An air piston ends its stroke against this adjustable stop in the cylinder's cover.

- Cover: M10×1 thread right through 12 mm of aluminium.
- The tip must be adjustable from 12.7 to 30.2 mm inside the cover's outer face. Outside, a 1.5 mm seal washer and a 7 mm lock nut always need thread.
- Turned from outside with a 5 mm hexagon key.
- Moving loads bring up to 25 mJ. A nitrile pad, 5 mm across and 5 mm long, is to be glued in to soften the blow; it needs 75 to 105 N to shorten by 1 mm.
- At rest the piston presses with 153 N at 0.3 MPa and 509 N at 1 MPa. Its position may not change between the two.
- 80,000 a year; inside, dry air with a little grease.

If the piston rested on rubber, its position would follow the pressure. So the pad sits in a pocket 4 mm deep and stands out by 1 mm. It softens the arrival and is pressed flush by 105 N at most. From 153 N upward the steel rim round it carries the piston.

The pocket is 6.2 mm wide, because the 5 mm pad must bulge as it shortens; flush, it fills 83% of the room. The rim has 19 mm² of face, so 509 N makes 27 MPa.

The deepest setting needs 30.2 mm inside plus 8.5 mm for washer and nut, hence 39 mm of length. The thread runs all the way, with no head, so that washer and nut go on from outside.

At 80,000 a year, cold forming makes the pocket and the key socket without chips, and the thread is rolled. The steel is 42CrMo4, tempered and zinc plated.

The model, in CadQuery:

```python
"""Stop bolt. From the pad's end at z = 0 to the key's end."""

from math import cos, radians, tan
import cadquery as cq

LEAD_IN = 0.5
BREAK = 0.3
DRILL_POINT = 140
STOP_D = 10
STOP_CHAMFER = 0.8
STOP_L = 39
KEY_AF, KEY_DEPTH = 5.05, 4.5  # for an ISO 2936 key
KEY_CONE_D = 5
PAD_POCKET_D = 6.2
PAD_POCKET_DEPTH = 4
PAD_CONE = 0.5  # round the floor, centres the pad


def turned(points, z=0):
    """A turned shape, from (radius, z) corners."""
    return cq.Workplane("XZ", origin=(0, 0, z)).polyline(points).close().revolve(360, (0, 0), (0, 1))


def point_length(d):
    return d / 2 / tan(radians(DRILL_POINT / 2))


def key_socket(af, depth, z):
    return cq.Workplane("XY", origin=(0, 0, z)).polygon(6, af / cos(radians(30))).extrude(-depth)


PAD_POCKET = [(0, PAD_POCKET_DEPTH), (PAD_POCKET_D / 2 - PAD_CONE, PAD_POCKET_DEPTH), (PAD_POCKET_D / 2, PAD_POCKET_DEPTH - PAD_CONE),
              (PAD_POCKET_D / 2, BREAK), (PAD_POCKET_D / 2 + BREAK, 0)]

KEY_HOLE = [(0, 0), (KEY_CONE_D / 2 + LEAD_IN, 0), (KEY_CONE_D / 2, -LEAD_IN),
            (KEY_CONE_D / 2, -KEY_DEPTH), (0, -KEY_DEPTH - point_length(KEY_CONE_D))]

bolt = (
    cq.Workplane("XY")
    .circle(STOP_D / 2)
    .extrude(STOP_L)
    .edges("%CIRCLE")
    .chamfer(STOP_CHAMFER)
    .cut(turned([*PAD_POCKET, (0, 0)]))
    .cut(turned(KEY_HOLE, STOP_L))
    .cut(key_socket(KEY_AF, KEY_DEPTH, STOP_L))
)

result = bolt
```
